A hollow shaft carries the roll drive down a robot's forearm, with a second shaft turning inside it. Positions are from its gear end; it is 1,141 mm long.

- Shrunk-on gear gripping at 34–56 mm and reducer input at 1,063–1,105 mm, both with 45 mm bores and keys 8 mm wide.
- Ball bearing, 45 mm bore, at 100–116 mm, against a shoulder. Seals for a 45 mm shaft at 91–99 and 1,036–1,043 mm.
- Inside: four needle bearings, 37 mm outside and 20 mm long, one at each end and two centred at 211 and 931 mm. The inner shaft is 30 mm.
- The forearm leaves 56 mm round it at its narrowest.
- 32 N m at the peak, 2,450 rpm.
- Our grinder reaches six diameters into a bore.
- 40 a year.

I start from drawn 42CrMo4 tube, 50 mm outside and 36 mm inside, and machine only where something fits. About 115 mm at each end is turned close to 45 mm before hardening, then ground to 45 mm for gear, bearing, seals and reducer input. The 910 mm between stays as drawn, and its step is the bearing's shoulder, 2.5 mm high. A 46 mm tube would need less turning, but its step would stand only 0.5 mm. The corner of the bearing's inner ring is rounded by at least 1 mm, so the ring would ride up on it and have no firm seat. The 50 mm still passes the forearm's 56 mm, with 3 mm all round.

Inside, each end is ground to 37 mm for 220 mm. That takes in the end bearing and the further one, and is just within six diameters. The 36 mm middle clears the inner shaft by 3 mm all round.

The wall at the ends is 4 mm, so I use low keys sunk 3.1 mm. The 0.9 mm left sees 32 N m / (2 × 1,320 mm² × 0.9 mm) = 13 MPa. The shrunk hubs share that torque. The tube is hardened after key-seating, then ground.

CAD program (CadQuery, mm):

```python
"""R shaft, the hollow roll shaft. Its gear end is at z = -239, and positions from that end run toward -z, to z = -1380."""

import cadquery as cq

KEY_WIDTH, KEY_LENGTH, KEY_SUNK = 8, 18, 3.1  # DIN 6885-3: the largest that the walls of the forearm's tubes take; their hubs are shrunk on
TIGHT = 0.01
BEARINGS = {"6009": (45, 75, 16)}
NEEDLES = {"HK3020": (30, 37, 20)}  # sealed on both sides, greased for life

MOTOR_REACH = 75
CAP_GRIP = 22

MOTOR_DECK_Z = -145
CASING_END_Z = -335
WHEEL_WIDTH, WHEEL_LENGTH = 16, 90  # the length is over all
CAP_LIP = 34  # stops on the tube's end
WHEEL_Z = MOTOR_DECK_Z - MOTOR_REACH - 1
BELL_Z = -1320
SPIGOT_Z = CASING_END_Z + 6
ROOT_SEAL_W = 8
ROOT_FLOAT = 1
ROOT_SEAL_Z = SPIGOT_Z - 1 - ROOT_SEAL_W
ROOT_BEARING_Z = ROOT_SEAL_Z - ROOT_FLOAT - BEARINGS["6009"][2]
low, bore, steadies = BELL_Z - 60, 36, (-1170, -450)
R_SEATS, R_KEY_Z = (BELL_Z + 55, ROOT_BEARING_Z), BELL_Z - 8  # between these the R tube stays as drawn

d = 45
wheel_top = WHEEL_Z + WHEEL_WIDTH
top = wheel_top - CAP_LIP
shaft_keys = [wheel_top - (WHEEL_LENGTH - CAP_GRIP / 2), R_KEY_Z]

# The lengths of the drawn tube's bore that are ground out for its needle bearings.
_, cup, width = NEEDLES["HK3020"]
ground_bores = [(low, steadies[0] + width / 2), (steadies[-1] - width / 2, top)]

r = (d + TIGHT) / 2
piece = (
    cq.Workplane("XZ")
    .polyline([
        (bore / 2, low),
        (r - 0.4, low),
        (r, low + 0.4),
        (r, top - 0.4),
        (r - 0.4, top),
        (bore / 2, top),
    ])
    .close()
    .revolve(360, (0, 0), (0, 1))
)

# a shoulder of 2.5 for the ball bearing, whose inner ring has a corner of 1 or more
shoulder = (
    cq.Workplane("XY", origin=(0, 0, R_SEATS[0]))
    .circle((d + 5) / 2)
    .circle(bore / 2)
    .extrude(R_SEATS[1] - R_SEATS[0])
)
piece = piece.union(shoulder)

for z0, z1 in ground_bores:
    piece = piece.cut(cq.Workplane("XY", origin=(0, 0, z0)).circle(cup / 2).extrude(z1 - z0))

for z in shaft_keys:
    key_seat = (
        cq.Workplane("YZ", origin=(d / 2 - KEY_SUNK, 0, z))
        .slot2D(KEY_LENGTH + 0.2, KEY_WIDTH - 0.02, 90)  # P9
        .extrude(2 * KEY_SUNK)
    )
    piece = piece.cut(key_seat)

result = piece
```
